Seen from the front, the vehicle should read as a small van with a radiator grille. No air passes; this is trim, but it frames a safety scanner.

The datum is on the nose's centre line, 284 mm above the ground. The nose is flat there for 184 mm to each side. It has holes for M3 screws at (±70, 0) and (±42, 210). The scanner looks out through an opening 84 wide and 108 high, centred at (0, 105), and nothing may stand before it. The number plate's upper edge is 33 mm below the datum, and the headlamps' rims come to 147 mm from the centre line at a height of 221.

People will lean on it and wash it. Colour as the nose. 20 a year.

The four screws suggest the outline: a trapezoid 308 mm wide at the bottom, 208 at the top and 210 high, with the screws on the centre line of its rim. The rim is a rounded bead 17.5 mm wide and 7 high. Overall it is about 313 × 228 mm, which keeps it on the nose's flat and clear of plate and lamps.

Four ribs, 5 mm high, cross it at a pitch of 42. The outer two pass the scanner's opening with 2.7 mm to spare. The middle two would cross it, so they stop at its edge.

The back is flat, so the whole piece lies on the nose and a leaning hand presses it against the skin instead of bending it. Each screw head sits in a recess 1.5 mm deep, almost flush, on 5.5 mm of material.

PA12 is sintered in one piece and painted. For 20 a year no mould would pay.

CAD program (FreeCAD, mm):

```python
"""Grille. A bead round four ribs, screwed to the nose; the two middle ribs stop at the scanner's window."""

import math
import FreeCAD as App
import Part
from FreeCAD import Vector


def pair(x, y):
    """A place and its mirror image across the middle."""
    return [(x, y), (-x, y)]


CLEAR = {3: 3.4, 4: 4.5, 5: 5.5, 6: 6.6, 8: 8.5, 10: 10.5, 12: 12.5}  # clearance drills
WINDOW = (84, 108)
WINDOW_Z = 389
GRILLE_LOW, GRILLE_PITCH, GRILLE_HALVES, GRILLE_BEAD, GRILLE_RIB = 284, 42, (154, 104), 9, 6.5
GRILLE_SCREWS, GRILLE_SEAT = pair(70, 0) + pair(42, 5 * GRILLE_PITCH), 5.5


def bore(shape, d, z0, z1, at=((0, 0),)):
    return shape.cut([Part.makeCylinder(d / 2, z1 - z0, Vector(x, y, z0)) for x, y in at])


def outline(corners, z=0.0):
    """A wire through corners (x, y, radius), counter-clockwise."""
    points = [Vector(x, y, z) for x, y, radius in corners]
    arcs = []
    for i, point in enumerate(points):
        radius = corners[i][2]
        a = (point - points[i - 1]).normalize()
        b = (points(i + 1) if callable(points) else points[(i + 1) % len(points)]) - point
        b.normalize()
        half_turn = a.getAngle(b) / 2
        reach = radius * math.tan(half_turn)
        middle = point + (b - a).normalize() * (radius / math.cos(half_turn) - radius)
        arcs.append((point - a * reach, middle, point + b * reach))
    edges = []
    for i, arc in enumerate(arcs):
        edges.append(Part.LineSegment(arcs[i - 1][2], arc[0]).toShape())
        edges.append(Part.Arc(*arc).toShape())
    return Part.Wire(edges)


def both_sides(half):
    """A whole outline from its right half, listed from the bottom up."""
    return [*half, *[(-x, *rest) for x, *rest in half[::-1] if x]]


top, (wide, narrow), sunk = 5 * GRILLE_PITCH, GRILLE_HALVES, 2

# the rim starts along the bottom edge; facing -x keeps the seams of bead and ribs underneath
rim = outline(both_sides([(wide, 0, 24), (narrow, top, 30)]), -sunk)
start = rim.Edges[0].Vertexes[0].Point
bead = Part.Wire([Part.makeCircle(GRILLE_BEAD, start, Vector(-1, 0, 0))])
grille = rim.makePipeShell([bead], True, False)

ribs = []
for k in range(1, 5):
    half = wide + (narrow - wide) * k / 5
    ribs.append(Part.makeCylinder(GRILLE_RIB, 2 * half, Vector(half, k * GRILLE_PITCH, -sunk + 0.5), Vector(-1, 0, 0)))
grille = grille.fuse(ribs)

# flat back
grille = grille.cut(Part.makeBox(400, 300, 20, Vector(-200, -40, -20)))

window = Part.makeBox(WINDOW[0], WINDOW[1], GRILLE_BEAD,
                      Vector(-WINDOW[0] / 2, WINDOW_Z - GRILLE_LOW - WINDOW[1] / 2, 0))
grille = grille.cut(window)
grille = bore(grille, CLEAR[3], 0, GRILLE_BEAD, GRILLE_SCREWS)
grille = bore(grille, 6.5, GRILLE_SEAT, GRILLE_BEAD, GRILLE_SCREWS)

result = grille.removeSplitter()
Part.show(result)
```
